Two supports hold the foot plate of a syringe pump 23 mm above a crossbar, on the lifting head of a coating tester. Each stands over a pair of M4 threads in the crossbar, 30 mm apart, and the foot plate has matching 4.5 mm holes. Measured from the middle of that pair, the crossbar reaches 23 mm to one side and 27 to the other, and beside one support an air cylinder begins 9 mm from the line of the threads. Together they carry about 35 N. The head is lifted at every coat, so mass counts. Make 120 a year.

The load is small: 35 N on two supports is nothing for a solid block, so room and simple making decide. Each is a piece of aluminium flat bar, 42 × 13 mm in plan and 23 high. It is sawn from 50 × 15 mm bar, milled to size with its rounded corners, drilled twice and anodised. Sawing alone would not do: it leaves the corners sharp, and both supports must be equally high for the foot plate to lie flat.

The 13 mm width leaves 2.5 mm to the cylinder and 4.25 mm of metal beside each hole. The 42 mm length stays inside the crossbar's edges and gives a wide foot across it.

Both holes are 4.5 mm and go straight through. One long M4 screw can thus clamp foot plate, support and crossbar together, and the support needs no thread of its own. Aluminium weighs about a third of steel, which helps on a head that is lifted. The upright corners have a 2 mm radius.

CAD program (OpenSCAD, mm):

```openscad
// Dosing stand.

$fn = 96;

CLEAR_4 = 4.5;

STAND = [42, 13];
STAND_R = 2;
STAND_H = 23;
STAND_HOLES = [-15, 15];

eps = 0.01;

module rectangle(size, radius) {
    offset(r = radius)
        square([size[0] - 2 * radius, size[1] - 2 * radius], center = true);
}

module dosing_stand() {
    difference() {
        linear_extrude(height = STAND_H)
            rectangle(STAND, STAND_R);
        for (x = STAND_HOLES)
            translate([x, 0, -eps])
                cylinder(d = CLEAR_4, h = STAND_H + 2 * eps);
    }
}

dosing_stand();
```
